Squeezing this lever unlocks the gate of a spacewalk tether hook. The user wears pressurised gloves, and the effort must stay under 25 N. We need one a year.

Measure x from the hook's tail and y from its line of pull.

- The hook's body is a 12 mm plate. Its back edge lies at y 24.5 from x 12 to 103.5, and a boss around the pivot rises to y 42.
- The lever turns on a 5 mm pin at (110.5, 35), whose head and washer lie 17.1 mm apart.
- A return spring, 8 mm across, stands on the body at x 84 and pushes the lever away at y 43.5 with 7 to 10 N.
- A separate lock finger, 5 mm thick, sits on the same pin inside the lever. It bears against the lever at y 42.5 and is drawn up by an M2.5 screw at x 95.5.
- To free the gate, finger and lever must turn 10.6°.

No edge may cut a glove.

A glove finds a long, broad lever most easily, so this one runs back from the pivot to x 13.5, 97 mm away, and is 17 mm wide. The spring then asks for only 10 × 26.5/97 = 2.7 N at the tail.

The section is a channel, milled from below in 7075-T6 bar. It is 12.4 mm wide inside, 0.2 mm clear of the body on each side, with 2.3 mm cheeks that carry the pin. The 2.5 mm web stands 18 mm above the body's back edge. It lands there after 10.6°, so the lever is its own stop.

The cheeks run down to y 23, so that they overlap the body by 1.5 mm at rest and no gap opens along its sides. Cheeks that ended at y 25.5 would stand 1 mm above the body's back edge, and a squeeze would drive them past that edge like shears, 0.2 mm away, and nip a glove. Their lower corner at the tail is rounded by only 2 mm, which carries the overlap to the end; 4 mm would leave the last 0.9 mm open.

A 9 mm recess, 1 mm deep, keeps the spring in place under the web. The finger's screw is countersunk from above, out of the glove's way.

V grooves 0.7 mm deep at a 3 mm pitch give grip along the back. Where they cross the spring's recess the web is down to 0.8 mm, enough for 10 N. The model's edges are drawn sharp, and the web's front ends in a thin lip; tumbling alone is not enough for a glove. The edges of cheeks and web, that lip among them, are first broken by 0.25 mm with a file. The lever is then tumbled, and anodised last.

The model, in build123d:

```python
"""Lock lever."""

from build123d import *

UP = (Align.CENTER, Align.CENTER, Align.MIN)
SCREW_CLEAR = 2.9
SINK_D = 5.6
HOOK_T = 12
HOOK_BREAK = 0.25  # filed on the edges of cheeks and web, which are drawn sharp; the lever is then tumbled
LEVER_PIVOT = (110.5, 35)
NOSE_X = 201
PIN_D = 5
GRIP_PITCH = 3
GRIP_DEPTH = 0.7
LEVER_GRIP = (17, 31)
LEVER_T = 17
LEVER_PLAY = 0.2
LEVER_TOP = 45
LEVER_WEB = 42.5
LEVER_TAIL = 13.5
# The cheeks overlap the hook's body at rest, so that they can't nip a glove
LEVER_OUTLINE = [(LEVER_TAIL, 23, 2), (117.5, 23, 2), (117.5, 37.5, 5), (109.5, LEVER_TOP, 0), (LEVER_TAIL, LEVER_TOP, 1)]
FINGER_SCREW_X = 95.5
LEVER_SPRING = dict(wire=0.8, outer=8, active_coils=13, free_length=33, fitted_length=24)  # 7 to 10 N
LEVER_SPRING_X, LEVER_SPRING_HOLE, LEVER_SPRING_SEAT = 84, 9, 1
LEVER_SPRING_FOOT = LEVER_WEB + LEVER_SPRING_SEAT - LEVER_SPRING["fitted_length"]


def outline(corners):
    """A face through corners (x, y, radius)."""
    with BuildSketch(mode=Mode.PRIVATE) as sketch:
        Polygon(*[c[:2] for c in corners], align=None)
        for x, y, radius in corners:
            if radius:
                fillet(sketch.vertices().sort_by_distance((x, y, 0))[0], radius)
    return sketch.sketch


LEVER_SPRING_BASE = Pos(LEVER_SPRING_X, LEVER_SPRING_FOOT) * Rot(-90, 0, 0)
FINGER_SCREW = Pos(FINGER_SCREW_X, LEVER_TOP) * Rot(-90, 0, 0)


def grooves(first, count, y):
    """The V grooves of a grip along the edge at y."""
    with BuildSketch(mode=Mode.PRIVATE) as cuts:
        with Locations(*[(first + k * GRIP_PITCH, y) for k in range(count)]):
            RegularPolygon(GRIP_DEPTH, 4)
    return cuts.sketch


with BuildPart() as lever:
    with BuildSketch():
        add(outline(LEVER_OUTLINE))
        add(grooves(*LEVER_GRIP, LEVER_TOP), mode=Mode.SUBTRACT)
        with Locations(LEVER_PIVOT):
            Circle(PIN_D / 2, mode=Mode.SUBTRACT)
    extrude(amount=LEVER_T / 2, both=True)
    with Locations((0, LEVER_WEB)):
        Box(NOSE_X, LEVER_TOP, HOOK_T + 2 * LEVER_PLAY, align=(Align.MIN, Align.MAX, Align.CENTER), mode=Mode.SUBTRACT)
    with Locations(LEVER_SPRING_BASE):
        Cylinder(LEVER_SPRING_HOLE / 2, LEVER_SPRING["fitted_length"], align=UP, mode=Mode.SUBTRACT)
    with Locations(FINGER_SCREW):
        CounterSinkHole(SCREW_CLEAR / 2, SINK_D / 2, counter_sink_angle=90)

result = lever.part
```
